Please design the wheel that drives, and at the other end returns, a flat conveyor belt 50 mm wide and 10 mm thick. The belt needs a 180 mm tread, and its outer face carries pallets, so nothing on the wheel may reach that face.

The shaft is 40 mm with a 12 × 8 × 50 key, sunk 5 mm, centred on the belt. Wheels must also be held along the shaft. Outboard of the belt's centre line there is 34 mm before the nuts of the shaft bearing; inboard the shaft is free. Two wheels share a peak of 320 N m, at 22 turns a minute. Conditions are wet with cement grit. We build 12 machines a year with four wheels each.

At 48 a year a casting pattern doesn't pay, so the wheel is turned from solid 6061-T6. Aluminium is a third of steel's weight for a wheel this size. It is painted, because wet cement attacks it bare.

The tread is 52 mm wide between two rims, each 3 mm wide and 3 mm high. They keep the belt on and stay 7 mm below its carrying face. The wheel is 58 mm wide, so it ends 5 mm short of the bearing's nuts. The 70 mm hub therefore stands out on the inboard side only, by 22 mm, and takes an M8 set screw that holds the wheel along the shaft.

Each wheel's 160 N m puts 8 kN on the key. It bears on 3 × 38 mm of aluminium, which is 70 MPa, well inside this alloy. The hub side is turned first; tread and bore then follow in one chucking, so that the belt runs true.

CAD program (build123d, mm):

```python
"""Belt wheel. The hub points to +z."""

from build123d import *

X, Y, Z = Vector(1, 0, 0), Vector(0, 1, 0), Vector(0, 0, 1)
LEAD = 1  # lead-in chamfer
SHAFT_D = 40
WHEEL_D, WHEEL_W, WHEEL_RIM, HUB_D, HUB_L = 180, 58, 3, 70, 22
KEY = (12, 8, 50, 5)  # DIN 6885: width, height, length, depth in the shaft
HUB_KEYWAY = 3.3  # DIN 6885


def at(x, y, z, way=Z, along=None):
    """A place whose z axis points the given way."""
    return Plane((x, y, z), x_dir=along if along is not None else Y if abs(way.X) > 0.9 else X, z_dir=way).location


def outline(corners, plane=Plane.XY):
    """A sketch through corners (x, y), or (x, y, radius) where they are rounded."""
    with BuildSketch(plane) as sketch:
        Polygon(*[c[:2] for c in corners], align=None)
        for x, y, radius in (c for c in corners if len(c) > 2):
            fillet(sketch.vertices().sort_by_distance((x, y, 0))[0], radius)
    return sketch.sketch


def half_section(steps, bores=(), start=0, lead=LEAD):
    """Half section of a round piece. Steps and bores are (diameter, z at which it ends); free ends are chamfered."""
    def side(rows, inward):
        points, z = [], start
        for d, end in rows:
            points += [(d / 2, z), (d / 2, end)]
            z = end
        (r0, z0), (r1, z1) = points[0], points[-1]
        first = [(r0 - inward, z0), (r0, z0 + abs(inward))] if r0 and inward else [(r0, z0)]
        last = [(r1, z1 - abs(inward)), (r1 - inward, z1)] if r1 and inward else [(r1, z1)]
        return first + points[1:-1] + last
    return outline(side(steps, lead) + side(bores or [(0, steps[-1][1])], -lead / 2)[::-1], Plane.XZ)


def drill(d, depth, *places):
    with Locations(*places):
        Cylinder(d / 2, depth, align=(Align.CENTER, Align.CENTER, Align.MAX), mode=Mode.SUBTRACT)


def block(xs, ys, zs, radius=0, mode=Mode.ADD):
    """A block between the given limits, its upright edges rounded."""
    with BuildSketch(Plane.XY.offset(min(zs))) as sketch:
        with Locations((sum(xs) / 2, sum(ys) / 2)):
            Rectangle(abs(xs[1] - xs[0]), abs(ys[1] - ys[0]))
        if radius:
            fillet(sketch.vertices(), radius)
    extrude(sketch.sketch, abs(zs[1] - zs[0]), mode=mode)


def span(size, middle=0):
    return middle - size / 2, middle + size / 2


half, rim = WHEEL_W / 2, WHEEL_D + 2 * WHEEL_RIM
with BuildPart() as wheel:
    revolve(half_section([(rim, WHEEL_RIM - half), (WHEEL_D, half - WHEEL_RIM), (rim, half), (HUB_D, half + HUB_L)], [(SHAFT_D, half + HUB_L)], -half))
    block((0, SHAFT_D / 2 + HUB_KEYWAY), span(KEY[0]), (-half, half + HUB_L), mode=Mode.SUBTRACT)
    drill(8, HUB_D / 2, at(0, HUB_D / 2, half + HUB_L / 2, Y))  # M8 set screw

result = wheel.part
```
